Job: the upper cross-bar of a fork carriage, on which two forks hang. The forks are bought to ISO 2328 class 2A, so that interface is fixed: a lip 13 mm high and 16 mm thick at its top, with a 20° flank behind.

Measure from the bar's front face, its top edge and the truck's centreline. Each fork has a hook 80 mm wide behind the lip and a 12 mm locking pin. It must lock at 160, 225 and 290 mm from the centre. An M10 stop screw at 109 mm, 30 mm behind the front, keeps each fork from sliding inwards.

Two 25 mm cheek plates are welded to the back, 40 mm behind the front and 204 to 229 mm from the centre. Backrest plates bolt to the ends, 370 mm out, by one M12 each, 18 mm behind the front and 55 mm down.

At the worst rated load each hook pulls forwards with about 11 kN, and it rests on top of the lip with up to 8 kN. 200 bars a year, used indoors.

The standard fixes the lip, and the cheeks fix the depth at 40 mm. What remains is how to get there: I saw 740 mm of 100 × 40 flat bar in weldable S355 and mill the step behind the lip at full depth.

The flank makes the lip 20.7 mm thick at its root. A hook's 11 kN at the very top of the lip, over the 64 mm that a notch leaves under it, bends the root at 11 000 × 13 / (64 × 20.7² / 6) = 31 MPa. The 8 kN downwards adds 10 MPa of compression at the root's front.

With a fork at 290 mm the bar overhangs its cheek by 61 mm. That is 670 N m on the 87 × 40 section below the step, or 29 MPa. The 8 kN downwards adds 490 N m the stiff way, or 10 MPa. Both forces act at the lip, 56.5 mm above and 12 mm in front of the section's centre, and twist it with 11 × 56.5 + 8 × 12 = 718 N m, or 21 MPa of shear. Together that is about √(39² + 3 × 21²) = 53 MPa, against a yield of 345 MPa for S355 this thick.

Six notches, 16 mm wide, are cut through the lip for the 12 mm pins. They stop at the step, so the bar below stays whole.

The stop screws have M10 threads in the step, 15 mm deep. The ends have M12 threads, 24 mm deep.

The part in OpenSCAD (millimetres):

```openscad
// Upper bar.

$fn = 96;

FORK_X = 225;
BAR_HALF = 370;
BAR_T = 40;
BAR_H = 100;
LIP_W = 16;
LIP_H = 13;
LIP_ANGLE = 20;
NOTCH = 16;
NOTCHES = [for (s = [-1, 1], x = [160, FORK_X, 290]) s * x];  // the outer pair sets forks 100 wide 680 apart over their outer sides
BAR_BOLT = [18, 55];  // from the bar's front and from its lip
FORK_STOP = [109, 30];
PITCH = [[3, 0.5], [4, 0.7], [5, 0.8], [6, 1], [8, 1.25], [10, 1.5], [12, 1.75], [16, 2], [20, 2.5]];

LIP_ROOT = LIP_W + LIP_H * tan(LIP_ANGLE);
BAR_SECTION = [[0, 0], [-LIP_W, 0], [-LIP_ROOT, -LIP_H], [-BAR_T, -LIP_H], [-BAR_T, -BAR_H], [0, -BAR_H]];

// A blind thread, with its tap drill's hole under it.
module tap(d, depth) {
    pitch = lookup(d, PITCH);
    core = (d - pitch) / 2;
    floor_depth = depth + 3 * pitch;
    rotate_extrude()
        polygon([
            [0, 3], [d / 2, 3], [d / 2, -depth], [core, -depth],
            [core, -floor_depth], [0, -floor_depth - core / tan(59)]
        ]);
}

// Front face on y = 0, lip up to z = 0. This bar and the carriage's lower one are welded in a jig
// that holds their lips 407 apart, or up to 1 less; the lips are masked for painting.
module fork_bar() {
    difference() {
        rotate([90, 0, 90])
            linear_extrude(height = 2 * BAR_HALF, center = true)
                polygon(BAR_SECTION);
        for (s = [-1, 1])
            translate([s * BAR_HALF, -BAR_BOLT[0], -BAR_BOLT[1]])
                rotate([0, s * 90, 0])
                    tap(12, 24);
    }
}

difference() {
    fork_bar();
    for (x = NOTCHES)
        translate([x, 0, 0])
            cube([NOTCH, 2 * BAR_T, 2 * LIP_H], center = true);
    for (s = [-1, 1])
        translate([s * FORK_STOP[0], -FORK_STOP[1], -LIP_H])
            tap(10, 15);
}
```
